A C-shaped beam slides through a sleeve about its own centre. At one end of its range it must run against something solid, on both sides of the sleeve.

Positions are by radius from the beam's centre, by y from its mid-plane, and by distance along the arc from the face where contact is wanted.

- Striker: an ear on the beam's tip, radius 985 to 990, y 97 to 110.
- Support: the sleeve's side plate, inner face at y = 113, 20 mm thick. It has two clearance holes for M6 at radius 993, 7 and 18 mm behind the contact face.
- The beam's back passes at radius 985. A sensor bar starts at radius 1,004.5, and a sensor reaches out to y = 96.
- Drive at peak: 2,000 N m about the centre. One stop must hold it alone.
- Indoors, dry. 200 a year.

At peak the drive pushes with 2,000/0.988 = 2,024 N. A plain steel block takes that, so I saw it from S235 flat bar and drill and tap it in a jig.

The block is 14 mm wide, 16 mm thick and 26 mm long. Its width spans radius 986 to 1,000, so it clears the moving beam by 1 mm and the sensor bar by 4.5 mm. That leaves 4 mm of overlap with the ear, over the ear's full 13 mm: 2,024/(4 x 13) = 39 MPa if only one side touches.

The thickness runs from the side plate to y = 97. It covers the whole ear and stays 1 mm off the sensor.

Both M6 threads go right through the thickness, and the screws enter from outside the sleeve. The block ends 8 mm behind the second screw's centre.

The model, in build123d:

```python
"""Lower stop. The origin lies on the contact face, at radius 993 and y = 105; x runs outward along the radius, and z back from the face."""

from collections import namedtuple
from build123d import *

FAR = (0, 1, 0)
SIDES = (-1, 1)


def at_y(y, spots):
    return [(x, y, z) for x, z in spots]


ROLL_RANGE = (-50, 100)
C_IN = 900
C_OUT = 985
C_ENDS = (-105, 76)
C_MID = (C_IN + C_OUT) / 2
WIPER_T = 20
Stop = namedtuple("Stop", "radius angle width length thickness thread screws")
ROLL_STOPS = {"Upper stop": Stop(C_MID, C_ENDS[1] + ROLL_RANGE[0] - 1.5, 32, -36, WIPER_T, 8, [(side * 8, -27.5) for side in SIDES]),
              "Lower stop": Stop(C_OUT + 8, C_ENDS[0] + ROLL_RANGE[1] + 1, 14, 26, 16, 6, [(0, 7), (0, 18)])}
BELOW = (Align.CENTER, Align.CENTER, Align.MAX)


def facing(point, out, across=None):
    return Location(Plane(point, x_dir=across, z_dir=out))


def block(x0, x1, y0, y1, z0, z1, mode=Mode.ADD):
    with Locations(((x0 + x1) / 2, (y0 + y1) / 2, (z0 + z1) / 2)):
        Box(x1 - x0, y1 - y0, z1 - z0, mode=mode)


def holes(points, out, diameter, depth):
    with Locations(*[facing(point, out) for point in points]):
        Cylinder(diameter / 2, depth, align=BELOW, mode=Mode.SUBTRACT)


stop = ROLL_STOPS["Lower stop"]

with BuildPart() as part:
    block(-stop.width / 2, stop.width / 2, -stop.thickness / 2, stop.thickness / 2, *sorted((0, stop.length)))
    holes(at_y(stop.thickness / 2, stop.screws), FAR, stop.thread, stop.thickness)

result = part.part
```
